Two of a quadcopter's four rotors turn clockwise, seen from above. This is their propeller.

- Disc: 7-inch class. Motors stand 210 mm apart fore and aft, and blade tips must keep at least 25 mm between them.
- Thrust: 25 N at 21,500 rpm for no more than 0.32 N m. A loaded hover takes 10 N.
- It sits on a flat face 14 mm across, on a 5 mm shaft that stands 14 mm above that face. A lock nut 6 mm high, with an 11.8 mm flange, clamps it.
- The blades turn just above the motor's bell.
- It works in dust and grass, and owners replace it often.
- 4,000 a year.

A twisted blade in these numbers is a moulding. I choose PA6-GF30, because its stiffness holds the blades' pitch under load. It breaks sooner than a tough unfilled plastic would.

At 180 mm in diameter the tips stay 30 mm apart. Three blades of 101.6 mm pitch are meant to give the 25 N, which has to be tested. The sections are aerofoils with round noses. They thin from 3.2 mm near the hub to 0.6 mm at the tip, and the trailing edge is 0.4 mm over the outer blade. Inside a radius of about 45 mm the blade's slope is held at 0.36, so the broad inner chord stays within the hub's height.

The hub is 13.6 mm in diameter and 7 mm high, which leaves the nut its full thread. Its bore is reamed to 5.03 mm. Six small pockets from below break up the thick wall, and 0.6 mm fillets join the blades to the hub.

The model, in CadQuery:

```python
"""Propeller CW."""

import math
import cadquery as cq

LEAD_IN = 0.3
PROP_D, PROP_PITCH, BLADES = 180, 101.6, 3
HUB_D, HUB_H, HUB_BORE, HUB_DRAFT = 13.6, 7, 5.03, 0.7  # the bore is reamed for the 5 mm shaft
HUB_POCKETS = (6, 4.65, 1.8, 5)  # count, radius, diameter, depth
BLADE_SLOPE, CAMBER, BLADE_ROOT_R = 0.36, 0.04, 0.6
BLADE = [  # radius, trailing edge, leading edge, height of the trailing edge, thickness, thickness of the trailing edge
    (5, -3.3, 4.0, 2.2, 3.6, 0.8), (10, -3.9, 6.0, 1.8, 3.2, 0.8), (20, -5.5, 8.4, 1.0, 2.5, 0.6), (30, -6.5, 9.7, 0.6, 2.1, 0.4),
    (40, -5.8, 10.4, 0.8, 1.8, 0.4), (50, -4.3, 10.5, 1.4, 1.6, 0.4), (60, -2.7, 10.0, 2.0, 1.4, 0.4), (70, -1.3, 8.9, 2.1, 1.2, 0.4),
    (80, -0.4, 6.9, 2.1, 0.95, 0.4), (86, -0.1, 5.0, 2.0, 0.8, 0.4), (PROP_D / 2, 0, 2.6, 2.0, 0.6, 0.4),
]


def blade_line(row, c, side=0):
    """The point at c of the chord (0 trailing, 1 leading edge) on the blade's back (side 1), face (-1) or mean line (0)."""
    r, trailing, leading, z, thickness, edge = row
    chord, x = leading - trailing, 1 - c
    mean = z + chord * (c * min(PROP_PITCH / (2 * math.pi * r), BLADE_SLOPE) + 4 * CAMBER * c * x)
    swell = 2.969 * math.sqrt(x) - 1.26 * x - 3.516 * x ** 2 + 2.843 * x ** 3 - 1.036 * x ** 4  # the NACA four-digit form, 1 at its thickest
    return cq.Vector(r, trailing + c * chord, mean + side * ((thickness - 0.3 * edge) * swell + edge * x) / 2)


def blade_section(row):
    """An aerofoil: one curve from the trailing edge over the back, round the nose and along the face."""
    steps = range(-8, 9)
    points = [blade_line(row, 1 - (k / 8) ** 2, 1 if k < 0 else -1) for k in steps]
    return cq.Wire.assembleEdges([
        cq.Edge.makeSpline(points, parameters=list(steps)),
        cq.Edge.makeLine(points[-1], points[0]),
    ])


def make_propeller_ccw():
    count, at, d, depth = HUB_POCKETS
    lean = math.tan(math.radians(HUB_DRAFT))
    blade = cq.Solid.makeLoft([blade_section(row) for row in BLADE])
    blades = cq.Workplane("XY").polarArray(0, 0, 360, BLADES).eachpoint(lambda loc: blade.moved(loc))
    pocket_profile = (
        cq.Sketch()
        .polygon([(0, 0), (d / 2, 0), (d / 2 - depth * lean, depth), (0, depth), (0, 0)])
        .vertices(">XY")
        .fillet(0.5)
    )
    pocket = cq.Workplane("XZ").placeSketch(pocket_profile).revolve(360, (0, 0, 0), (0, 1, 0)).val()
    pockets = cq.Workplane("XY").polarArray(at, 30, 360, count).eachpoint(lambda loc: pocket.moved(loc))
    return (
        cq.Workplane(obj=cq.Solid.makeCone(HUB_D / 2, HUB_D / 2 - HUB_H * lean, HUB_H))
        .union(blades)
        .edges("%BSPLINE")
        .filter(lambda e: math.hypot(e.Center().x, e.Center().y) < HUB_D / 2)  # the blade roots
        .fillet(BLADE_ROOT_R)
        .faces("<Z")
        .workplane(origin=(0, 0, 0))
        .cskHole(HUB_BORE, HUB_BORE + 2 * LEAD_IN, 90)
        .cut(pockets)
    )


result = make_propeller_ccw().mirror("XZ")
```
